A walking machine's crankshaft runs in two of these supports, and each also holds the fixed pivots of two leg rockers. Measured from the shaft's axis, the pivots lie level with it at −100 and +90 mm. They are 8 mm shoulder screws whose M6 ends reach 9 mm into the support. The shaft's ball bearing is 12 × 28 × 8 mm and lies flush with the outer face; the rockers turn 4 mm in front of that face. The support stands on a tube 15 mm wide whose top is 17.5 mm below the axis. With the machine on one leg, the bearing takes about 550 N in any direction, and each pivot up to 370 N, 12 mm off the face. It works indoors and dry. Two are needed a year.

The three axes decide how the linkage runs, so they belong in one piece and one set-up. I saw it from 6061 flat bar and mill the bearing's seat and both M6 holes without moving it. It is 15 mm thick, like the tube below, which leaves enough depth for the screws' threads. The block is 210 × 35 mm and centred on the shaft's height. That leaves 3.5 mm over the bearing and 10 mm past each pivot. The seat is 8 mm deep with a 24 mm shoulder behind it.

Two upright 4.2 mm holes at −80 and +70 mm bolt it to the tube. Between these and the bearing I cut two windows, which leave 6 mm bars above and below. If the shaft pulls upward with 550 N, the bars see about 45 MPa, far below the alloy's 270.

The model, in CadQuery:

```python
"""Crank block. Holds a crankshaft's bearing, which is its origin, and two ground pivots. Here y is upright, and the outer face lies at z = 0."""

import cadquery as cq

T = 15  # frame tube
H = T / 2
CLEAR = {2: 2.2, 3: 3.2, 3.5: 3.8, 4: 4.2, 5: 5.2, 6: 6.2}  # clearance holes
LEAD_IN = 0.3  # chamfer on seats, bushes and shaft ends
CRANK = 50
LINK_BASE = 2 * CRANK
PIVOT_Y = 95
CRANK_Y = LINK_BASE - PIVOT_Y
PIN_D = 8
SHOULDER = {6: (5, 9.5, 10, 4.5), 8: (6, 11, 13, 5.5)}  # by the shoulder's diameter: thread, its length, head, its height
PIN_THREAD = SHOULDER[PIN_D][0]
BLOCK_END, BLOCK_HEIGHT, BLOCK_BOLT_Y, BLOCK_WINDOWS = 10, 35, 75, ((-73, -20), (20, 63))
BEARING_D = 28
BEARING_WIDTH = 8
BEARING_SHOULDER = 24
SEAT_PRESS = 0.02  # N7; the shafts are j6 in the inner rings
ENDS = {-1: "rear", 1: "front"}


def turned(*profile):
    """A solid of revolution about z, from (radius, z) corners."""
    return cq.Workplane("XZ").polyline(profile).close().revolve(360, (0, 0, 0), (0, 1, 0))


def bearing_seat(d, width, shoulder):
    """Its cutter, from z = 0 down through a block."""
    seat = (d - SEAT_PRESS) / 2
    return turned((0, 0), (seat + LEAD_IN, 0), (seat, -LEAD_IN), (seat, -width), (shoulder / 2, -width), (shoulder / 2, -T), (0, -T))


def crank_block_pivots():
    return [(s * PIVOT_Y - CRANK_Y, 0) for s in ENDS]


ends = [x + s * BLOCK_END for (x, _), s in zip(crank_block_pivots(), ENDS)]
block = cq.Workplane("XY").moveTo(sum(ends) / 2, 0).rect(ends[1] - ends[0], BLOCK_HEIGHT).extrude(-T)
for x0, x1 in BLOCK_WINDOWS:
    window = (
        cq.Workplane("XY")
        .moveTo((x0 + x1) / 2, 0)
        .rect(x1 - x0, BLOCK_HEIGHT - 2 * 6)
        .extrude(-T)
        .edges("|Z")
        .fillet(5)
    )
    block = block.cut(window)
block = block.cut(bearing_seat(BEARING_D, BEARING_WIDTH, BEARING_SHOULDER))
pivot_holes = cq.Workplane("XY").pushPoints(crank_block_pivots()).circle(PIN_THREAD / 2).extrude(-T)
bolt_holes = (
    cq.Workplane("XZ", origin=(0, 0, -H))
    .pushPoints([(s * BLOCK_BOLT_Y - CRANK_Y, 0) for s in ENDS])
    .circle(CLEAR[4] / 2)
    .extrude(BLOCK_HEIGHT / 2, both=True)
)
block = block.cut(pivot_holes).cut(bolt_holes)

result = block
```
